Inside a round steel trough sits a hot aluminium ring, and the trough's wall should stay cooler than the ring. Heights are from the trough's inner floor. The wall's inner radius is 215.5 mm, with a 3 mm radius where it meets the floor. The ring's outer radius is 206 mm, and a clamp plate beneath it reaches 206.5 mm between 4 and 5.5 mm up. The spigot of a rim comes down inside the wall to 34.5 mm. The ring runs at up to 120 °C and is lowered in after this piece, which must stay on the wall by itself. 60 sets a year.

There is 9 mm between wall and clamp plate, and the ring has to drop past without dragging. I use silicone foam 8 mm thick, which leaves 1 mm at the plate and 1.5 mm at the ring. Silicone stands 120 °C with margin.

A moulded hoop would need a tool, so I cut a straight strip from sheet, bend it round and glue it to the wall. At mid-thickness the radius is 211.5 mm, so the strip is about 1,327 mm long. It closes to 359.5°, and the gap of about 2 mm at the joint takes up the cutting tolerance instead of making the foam buckle inward.

The strip is 29.5 mm high. It starts 4 mm above the floor, clear of the corner radius, and ends 1 mm below the rim's spigot, so it never holds the rim up.

The model, in OpenSCAD:

```openscad
// Trough wall insulation. The trough's inner floor is at z = 114.5, not at z = 0.

$fn = 360;

CASE_T = 1.5;
FOAM_T = 8;  // thickness of the strip
TROUGH_R = 217;
TROUGH_BOTTOM = 113;
TROUGH_TOP = 159;
RIM_T = 6;
RIM_SPIGOT = 4;
TROUGH_FLOOR = TROUGH_BOTTOM + CASE_T;

WRAP_R = TROUGH_R - CASE_T - FOAM_T;
WRAP_Z = [TROUGH_FLOOR + 4, TROUGH_TOP - RIM_T - RIM_SPIGOT - 1];
WRAP_ANGLE = 359.5;

module foam() {
    rotate_extrude(angle = WRAP_ANGLE)
        translate([WRAP_R, WRAP_Z[0]])
            square([FOAM_T, WRAP_Z[1] - WRAP_Z[0]]);
}

foam();
```
